An M12 eye bolt goes through a boat's transom, and a tow line may pull on it with 4 kN straight out. Your part sits under the nut on the inside and keeps it from sinking into the 44 mm plywood core. Keep the pressure on the wood under 1 MPa.

Datum: the bolt's axis on the flat inner face. On the port side there are neighbours. A fitting's straight upright edge lies 41 mm from the axis, toward the centreline. A steel strip ends in a half round of 18 mm radius, centred 54 mm toward the centreline and 51 mm down. The same part must serve to starboard.

Bilge air, some salt water. Two a boat, 20 a year.

I want the largest plate that fits. The fitting 41 mm away allows a square of 80 mm, with 1 mm to spare. Its sharp corner would lie 17.8 mm from the centre of the strip's 18 mm end, and so just touch it. A 10 mm corner radius opens that to nearly 4 mm. All four corners get it, so one part fits both sides either way up.

The plate presses on about 6,200 mm² of wood: 4,000 / 6,200 = 0.65 MPa. It bends most across the bolt hole, where 67.5 mm of its width is left. On each half the wood presses with 2,000 N about 20 mm from the axis, and the nut bears about 5 mm from it: 2,000 × 15 = 30,000 N mm. At 5 mm thickness this averages 107 MPa over that section, about half the yield strength of stainless steel 316.

It is flat, with a single 12.5 mm hole, so it is cut by laser and passivated against the salt.

The part in build123d (millimetres):

```python
"""Backing plate."""

from build123d import *

ADD = Mode.ADD
CUT = Mode.SUBTRACT
BACKING = (80, 80, 5)


def outline(points):
    """A face through (u, v) or (u, v, corner radius)."""
    with BuildSketch() as sketch:
        Polygon(*[p[:2] for p in points], align=None)
        for u, v, radius in (p for p in points if len(p) > 2):
            fillet(sketch.vertices().sort_by_distance((u, v, 0))[0], radius)
    return sketch.face()


def oblong(width, length, radius=0, at=(0, 0)):
    return [(at[0] + a * width / 2, at[1] + b * length / 2, *([radius] if radius else [])) for a, b in ((1, 1), (-1, 1), (-1, -1), (1, -1))]


def prism(points, plane, start, end, mode=ADD):
    extrude(plane.offset(start) * outline(points), end - start, dir=plane.z_dir, mode=mode)


def along_z(points, z0, z1, mode=ADD):
    prism(points, Plane.XY, z0, z1, mode)


def drill(holes, z0, z1, place=Location()):
    """Holes (x, y, d) along z."""
    add([Solid.make_cylinder(d / 2, z1 - z0, Plane((x, y, z0))).moved(place) for x, y, d in holes], mode=CUT)


points = oblong(*BACKING[:2], 10)
t = BACKING[2]
holes = [(0, 0, 12.5)]

with BuildPart() as flat:
    along_z(points, 0, t)
    if holes:
        drill(holes, 0, t)

result = flat.part
```
